- The wall of a drone's battery tray that is nearer the hub's centre. The tray hangs under a 4 mm hub plate.
- Datum: the plate's underside; x along the pack, from the hub's centre. The wall's mid-plane passes 67 mm from that centre.
- Pack: 196 × 52 mm in side view, x −85 to 111, underside at −58. It slides out toward +x and is kept in by a 20 × 2 mm strap across that end, centred at −19.
- Floor: two 4 mm layers, −58 to −66. The upper has 30 mm tabs at x −50, 20 and 90.
- End wall, 4 mm, at x −89, with a tab 16 mm high centred at −33.
- Hub plate: slot 24.2 × 4.2 at x 111; tie holes at x ±62. Above one of the two trays, an 8 mm screw hole lies over the wall at x 91. Other cable ties, round the plate itself, stand 1.2 mm below it and cross the wall's line as far out as x 48 on one tray and −48 on the other.
- A guide ring, 139 mm across, reaches 5 mm below the plate at the hub's centre.
- Loads: 50 N down in flight; 570 N up on the tray in a landing.
- 40 a year.

In a landing on a stone the blow must reach the hub without crushing the pack. This wall carries its share: it is 66 mm deep, the full height of the tray, and its top edge bears on the hub plate. I cut it by laser from 4 mm birch plywood.

The guide ring reaches past the wall's plane, and the plate's own ties cross it, so the top edge is notched 10 mm deep over 104 mm, which leaves 5 mm below the ring. Less the 24 mm tab and the 8 mm screw hole, 84 mm of edge remain to bear, and would see only 570 / (84 × 4) = 1.7 MPa even if they took the whole load.

Slots of 30.2 × 4.2 mm take the floor's tabs, and one of 16.2 mm the end wall's. A 24 mm tab enters the hub plate. Two 5 mm holes, 7.5 mm below the edge, take ties, so the pack's weight does not hang on glue alone.

Beyond the pack's end the wall runs on by 14 mm as a post. The strap goes through a 4 × 22 mm slot and round it. The post's lower corner is cut away.

The part in build123d (millimetres):

```python
"""Inner tray side. Lies flat: x is along the pack and y is up, with y = 0 at the hub plate's underside."""

from build123d import *

PLY = 4
PLAY = 0.2  # tab in slot
WINDOW_R = 3
TIE_HOLE = 5
TIE_HOLE_IN = 7.5
PACK = (90, 196, 52)
PACK_Y = 13
PACK_HEADROOM = 6
PAD, PAD_SQUEEZE = (40, 3, 40), 1
TRAY_FLOOR_Z = -PACK_HEADROOM - PACK[2]
TRAY_DEPTH = 2 * PLY - TRAY_FLOOR_Z  # floor and skid are glued into one plate, which takes a 3 g landing on a stone at 16 MPa
TRAY_BACK, TRAY_MOUTH = PACK_Y - PACK[1] / 2 - PAD[1] + PAD_SQUEEZE, PACK_Y + PACK[1] / 2 + 2
OUTER_WALL_FROM = -68
TRAY_FINGERS, TRAY_FINGER, TRAY_END_TAB = (-50, 20, 90), 30, 16
TRAY_TABS = (111, 0)
TRAY_TAB = 24
TRAY_TIES = (62, 30)
TRAY_NOTCH, TRAY_STEP = (104, 10), 80  # the notch clears the guide ring and the plate's ties; the step is the outer wall's alone
TRAY_POST = 12
TRAY_POST_H = 36
STRAP_SLOT = (4, 22)
STRAP_Z = -19
FROM_X = (Align.MIN, Align.CENTER)
outer = False

start, end = OUTER_WALL_FROM if outer else TRAY_BACK - 2 * PLY, TRAY_MOUTH + TRAY_POST
with BuildPart() as side:
    with BuildSketch():
        Polygon((start, 0), (start, -TRAY_DEPTH), (TRAY_MOUTH, -TRAY_DEPTH), (end, -TRAY_POST_H), (end, 0), align=None)
        with Locations((TRAY_TABS[outer], 0)):
            Rectangle(TRAY_TAB, 2 * PLY - PLAY)
        if outer:
            with Locations((TRAY_STEP, 0)):
                Rectangle(end - TRAY_STEP, 2 * PLY, align=FROM_X)
    extrude(amount=PLY)
    with BuildSketch():
        with Locations([(x, TRAY_FLOOR_Z - PLY / 2) for x in TRAY_FINGERS]):
            Rectangle(TRAY_FINGER + PLAY, PLY + PLAY)
        with Locations([(way * TRAY_TIES[outer], -TIE_HOLE_IN) for way in (1, -1)]):
            Circle(TIE_HOLE / 2)
        with Locations((TRAY_MOUTH - STRAP_SLOT[0] / 2, STRAP_Z)):
            RectangleRounded(*STRAP_SLOT, 1)
        if not outer:
            RectangleRounded(TRAY_NOTCH[0], 2 * TRAY_NOTCH[1], WINDOW_R)
            with Locations((TRAY_BACK - PLY / 2, -TRAY_DEPTH / 2)):
                Rectangle(PLY + PLAY, TRAY_END_TAB + PLAY)
    extrude(amount=PLY, mode=Mode.SUBTRACT)

result = side.part
```
